This plate hangs from the axle of a webbing pulley and carries half of the rider. Two identical plates face each other, so we need 20,000 a year.

Datum: the axle's centre, and the plate's inner face there. The axle is 11.99 mm, and the plate must swing on it. Washers of 15 mm bear on both faces, 4 mm apart. The pulley's middle plane lies 28.7 mm inward. A 36 mm roller flange turns 0.8 mm or more from the inner face, and webbing 3 mm thick runs 14 to 17 mm below the axle.

Below that, a triangular link of 8 mm bar joins both plates. Its base is straight for 20 mm, then curves down with a 10 mm inside radius, so the plates must be about 20 mm apart there. Its gate opens 9 mm. A 12 mm bar must also fit.

The pull is 2 kN in work without yielding, and 10 kN once without breaking. Stay within 95 mm high and 70 mm broad. Outdoor use; keep it light.

The plate must carry its pull while stepping 18.7 mm inward, so bending governs. I choose 7075-T6 aluminium, 4 mm thick, and estimate 260 MPa at 2 kN, to be tested, against a yield near 500 MPa. On the axle, 10 kN over 12 × 4 mm is 208 MPa. In bending, 10 kN makes 5 × 260 = 1,300 MPa on paper, against a strength near 570 MPa. So the offset yields and pulls straighter, and I have not shown that it holds. No plate may be sold until pairs on their link have borne 20 kN; if one breaks, the plate must be made thicker on its outer side, and the spot face deeper, so that the hub stays 4 mm.

The S-shaped offset starts 17 mm below the axle, clear of the webbing, and slopes at 40 degrees, which keeps the plate 82.9 mm high. The D-shaped eye is about 24 × 30 mm, so a 12 mm bar passes, with 10 mm of metal below it. The rim passes the 9 mm gate easily.

Drop forging gives offset, eye and outline at once. Edges rounded by 1.9 mm let the dies part at mid-edge. The hole is then reamed to 12.07 mm, and a 17.5 mm spot face sets the 4 mm hub. Two crescent slots are milled beside the hub, and the plate is anodised. The outer face has a panel raised 0.2 mm.

CAD program (FreeCAD, mm):

```python
"""Side plate, laid flat: X runs down from the axle's centre, and the inner face there lies on Z = 0."""

import FreeCAD as App
import Part
from FreeCAD import Vector
from math import cos, radians, sin, tan

TREAD = 52.5  # takes 50 mm slackline webbing
FLANGE_T = 1.5
ROLLER_END = TREAD / 2 + FLANGE_T
WASHER_T = 0.8
END_PLAY = 0.3  # play along the axle, half of it at each plate, so that both swing freely
PLATE_T, EDGE_R = 4, 1.9
OUTLINE = [(-23, 0, 60), (-11.5, 29.5, 12), (6, 32, 23), (28, 24, 22), (45, 28, 18), (73, 0, 21)]
EYE = [(30.5, 0, 70), (29.5, 11.5, 5), (42, 16, 7), (58.5, 0, 10)]
BEND_START, BEND_R, BEND_ANGLE, EYE_GAP = 17, 28, 40, 20
PLATE_AT = ROLLER_END + WASHER_T + END_PLAY / 2
EYE_OFFSET = PLATE_AT - EYE_GAP / 2
PANEL_H, RIM_W, EYE_RIM_W = 0.2, 4, 4.8  # the outer face stands a fine step above both rims
SLOT_R, SLOT_HALF_ANGLE, SLOT_APEX, SLOT_CROWN_R, SLOT_TIP_R = 13.8, 42, 21, 7, 1
SLOT_ANGLES = (-6, 186)
PLATE_HOLE = 12.07  # reamed; anodised, it swings on the axle
SPOT_D = 17.5  # the washer's seat is spot-faced, which gives the hub its thickness


def fillet_corner(before, corner, after, r):
    """Start, middle and end of the arc that rounds a corner between two straight lines."""
    u = (before - corner).normalize()
    v = (after - corner).normalize()
    half_angle = u.getAngle(v) / 2
    length = r / tan(half_angle)
    middle = corner + (u + v).normalize() * (r / sin(half_angle) - r)
    return corner + u * length, middle, corner + v * length


def rounded(half):
    """A flat face, symmetric about X, from the corners of its upper half."""
    corners = half + [(x, -y, r) for x, y, r in half[-2:0:-1]]
    corners.reverse()
    points = [Vector(x, y, 0) for x, y, _ in corners]
    arcs = [
        fillet_corner(points[i - 1], points[i], points[(i + 1) % len(points)], corners[i][2])
        for i in range(len(points))
    ]
    edges = []
    for i, arc in enumerate(arcs):
        edges.append(Part.LineSegment(arcs[i - 1][2], arc[0]).toShape())
        edges.append(Part.Arc(*arc).toShape())
    return Part.Face(Part.Wire(edges))


def prism(face, half_height):
    """A flat face, extruded to both sides of the XY plane."""
    return face.translated(Vector(0, 0, -half_height)).extrude(Vector(0, 0, 2 * half_height))


def side_line(h):
    """Points of the S-shaped side view, at a distance from the plate's middle surface."""
    angle = radians(BEND_ANGLE)
    ramp = (EYE_OFFSET - 2 * BEND_R * (1 - cos(angle))) / sin(angle)
    bend_z = PLATE_T / 2 - BEND_R
    back_x = BEND_START + 2 * BEND_R * sin(angle) + ramp * cos(angle)
    back_z = PLATE_T / 2 - EYE_OFFSET + BEND_R
    bend = [
        (BEND_START + (BEND_R + h) * sin(a), bend_z + (BEND_R + h) * cos(a))
        for a in (0, angle / 2, angle)
    ]
    back = [
        (back_x - (BEND_R - h) * sin(a), back_z - (BEND_R - h) * cos(a))
        for a in (angle, angle / 2, 0)
    ]
    return [(-40, PLATE_T / 2 + h), *bend, *back, (back_x + 30, back[-1][1])]


def joggle(below, above):
    """The S-shaped plate, between two distances from its middle surface."""
    low = [Vector(x, 40, z) for x, z in side_line(below)]
    high = [Vector(x, 40, z) for x, z in side_line(above)]
    curves = [
        Part.LineSegment(low[0], low[1]),
        Part.Arc(low[1], low[2], low[3]),
        Part.LineSegment(low[3], low[4]),
        Part.Arc(low[4], low[5], low[6]),
        Part.LineSegment(low[6], low[7]),
        Part.LineSegment(low[7], high[7]),
        Part.LineSegment(high[7], high[6]),
        Part.Arc(high[6], high[5], high[4]),
        Part.LineSegment(high[4], high[3]),
        Part.Arc(high[3], high[2], high[1]),
        Part.LineSegment(high[1], high[0]),
        Part.LineSegment(high[0], low[0]),
    ]
    wire = Part.Wire([curve.toShape() for curve in curves])
    return Part.Face(wire).extrude(Vector(0, -80, 0))


def slot_core():
    """A crescent slot about the Y axis, less its tip radius."""
    x, y = SLOT_R * sin(radians(SLOT_HALF_ANGLE)), SLOT_R * cos(radians(SLOT_HALF_ANGLE))
    right, left = Vector(x, y, 0), Vector(-x, y, 0)
    crown = fillet_corner(right, Vector(0, SLOT_APEX, 0), left, SLOT_CROWN_R)
    curves = [
        Part.LineSegment(right, crown[0]),
        Part.Arc(*crown),
        Part.LineSegment(crown[2], left),
        Part.Arc(left, Vector(0, SLOT_R, 0), right),
    ]
    return Part.Face(Part.Wire([curve.toShape() for curve in curves]))


def is_seam(edge):
    """Whether an edge is a straight one square to X, between faces that run on smoothly."""
    return isinstance(edge.Curve, Part.Line) and abs(edge.Curve.Direction.x) < 1e-6


def make_plate_forging():
    outline, eye = rounded(OUTLINE), rounded(EYE)
    panel = joggle(0, PLATE_T / 2 + PANEL_H).common(
        prism(outline.makeOffset2D(-RIM_W), 30).cut(prism(eye.makeOffset2D(EYE_RIM_W), 30))
    )
    forging = joggle(-PLATE_T / 2, PLATE_T / 2).common(prism(outline, 30).cut(prism(eye, 30)))
    forging = forging.removeSplitter()
    forging = forging.makeFillet(EDGE_R, [edge for edge in forging.Edges if not is_seam(edge)])
    return forging.fuse(panel).removeSplitter()


plate = make_plate_forging()
slot = prism(slot_core().makeOffset2D(SLOT_TIP_R), 2 * PLATE_T)
for angle in SLOT_ANGLES:
    plate = plate.cut(slot.rotated(Vector(0, 0, 0), Vector(0, 0, 1), angle))

hole = Part.makeCylinder(PLATE_HOLE / 2, 2 * PLATE_T, Vector(0, 0, -PLATE_T / 2))
spot = Part.makeCylinder(SPOT_D / 2, PLATE_T, Vector(0, 0, PLATE_T))
result = plate.cut(hole).cut(spot).removeSplitter()
Part.show(result)
```
